- Carries a quadcopter's power board under the body and insulates it from the battery below. One per aircraft, 12 a year.
- Datum: body centre, on the bottom plate's underside; y to the tail, z up.
- M3 screws come down through the plate at (±33, ±20).
- The board is 50 × 68 × 1.6 mm, with M3 holes at (±21, ±30) and its underside at z = −17. Soldered ends stand out below it.
- The battery's strap passes at z = −26.5.
- Three plugs leave the board toward the nose, within x ±15.
- Rubber edging on the plate, 28 mm wide, hangs 0.8 mm below it from y = 33 to 37.
- The board carries 103 A for seconds and gets warm. Rain may run in from above.
- The board is taken out for repair many times.

The tray must insulate, drain and take screws repeatedly, so it is printed nylon with heat-set M3 inserts.

It is an open box of 56 × 74 mm with 2 mm walls, 1 mm clear round the board. At 23 mm deep it stays 3.5 mm above the strap. Four bosses, 7.5 mm across, hold the board 4 mm off the floor, which is room for the soldered ends. Boss and floor make only 6 mm, so the insert holes here are 5 mm deep, which leaves 1 mm of floor under them; at 8 mm, as in the ears, they would open through the floor and leave inserts and screw ends bare toward the battery. An M3 × 6 screw through the board reaches 4.4 mm in, 0.6 mm short of the hole's end. Ears at the sides, 8 mm deep, take the screws from the plate.

The nose end is open over 34 mm for the three plugs, and water also runs out there. Four 5 mm drains in the floor take the rest. Slots in both long walls start just above the board and let warm air out. The tail wall is 2 mm lower over 30 mm, to pass under the rubber edging. It is printed floor down, with support under the ears, which stand out 9.5 mm from the walls.

CAD program (FreeCAD, mm):

```python
"""Board tray. Insulates the power board from the battery. The leads of the board's three plugs leave by the nose end, and rain runs out there and by four drains. Here z = 0 is the tray's underside, 23 mm below the brief's datum."""

import FreeCAD as App
import Part
from FreeCAD import Vector

INSERT_D = 4
INSERT_H = 4


def four(x, y, about=(0, 0)):
    """The corners of a rectangle of holes."""
    return [(about[0] + i * x, about[1] + j * y) for j in (-1, 1) for i in (-1, 1)]


BOTTOM_PLATE = 4
ARM_Z, PLATE_GAP = 340, 30
FLOOR_Z = ARM_Z - PLATE_GAP / 2
BOTTOM_Z = FLOOR_Z - BOTTOM_PLATE
BOARD_Z = 304
BOARD_SCREWS = four(21, 30)
TRAY, TRAY_WALL, TRAY_Z, TRAY_SCREWS = (56, 74), 2, 298, four(33, 20)
DRAINS, DRAIN_D = four(23, 21), 5
GROMMET_L = 28
BOSS_D = 8


def box(length, width, height, x, y, z):
    """A box centred on x and y, standing on z."""
    return Part.makeBox(length, width, height, Vector(x - length / 2, y - width / 2, z))


def block(size, corner):
    """A solid block with rounded corners, standing on z = 0."""
    solid = box(*size, 0, 0, 0)
    uprights = [e for e in solid.Edges if abs(e.CenterOfMass.z - size[2] / 2) < 0.001]
    return solid.makeFillet(corner, uprights)


def slot(half, r, y, z, depth):
    """A bar with round ends, centred on x = 0 and standing on z."""
    wire = Part.Wire([
        Part.LineSegment(Vector(-half, y - r, z), Vector(half, y - r, z)).toShape(),
        Part.Arc(Vector(half, y - r, z), Vector(half + r, y, z), Vector(half, y + r, z)).toShape(),
        Part.LineSegment(Vector(half, y + r, z), Vector(-half, y + r, z)).toShape(),
        Part.Arc(Vector(-half, y + r, z), Vector(-half - r, y, z), Vector(-half, y - r, z)).toShape(),
    ])
    return Part.Face(wire).extrude(Vector(0, 0, depth))


height, seat = BOTTOM_Z - TRAY_Z, BOARD_Z - TRAY_Z

part = block((*TRAY, height), 4)
part = part.fuse([
    slot(TRAY_SCREWS[-1][0], (BOSS_D + 1) / 2, y, height - 8, 8)
    for y in (TRAY_SCREWS[0][1], TRAY_SCREWS[-1][1])
]).removeSplitter()

pocket = block((TRAY[0] - 2 * TRAY_WALL, TRAY[1] - 2 * TRAY_WALL, height), 2)
part = part.cut(pocket.translated(Vector(0, 0, TRAY_WALL)))

part = part.fuse([
    Part.makeCylinder(BOSS_D / 2 - 0.25, seat, Vector(x, y, 0)) for x, y in BOARD_SCREWS
]).removeSplitter()

cuts = []
for x, y in BOARD_SCREWS:
    # blind, so that the floor insulates the inserts from the battery
    cuts.append(Part.makeCylinder(INSERT_D / 2, INSERT_H + 1, Vector(x, y, seat - INSERT_H - 1)))
for x, y in TRAY_SCREWS:
    cuts.append(Part.makeCylinder(INSERT_D / 2, INSERT_H + 4, Vector(x, y, height - INSERT_H - 4)))
cuts.append(box(34, 3 * TRAY_WALL, height, 0, -TRAY[1] / 2, TRAY_WALL))
for x, y in DRAINS:
    cuts.append(Part.makeCylinder(DRAIN_D / 2, TRAY_WALL, Vector(x, y, 0)))
cuts.append(box(GROMMET_L + 2, 3 * TRAY_WALL, 2, 0, TRAY[1] / 2, height - 2))
for i in range(4):
    cuts.append(box(TRAY[0] + 2, 3, 12, 0, 7 * (i - 1.5), seat + 8 - 12 / 2))

result = part.cut(cuts).removeSplitter()
Part.show(result)
```
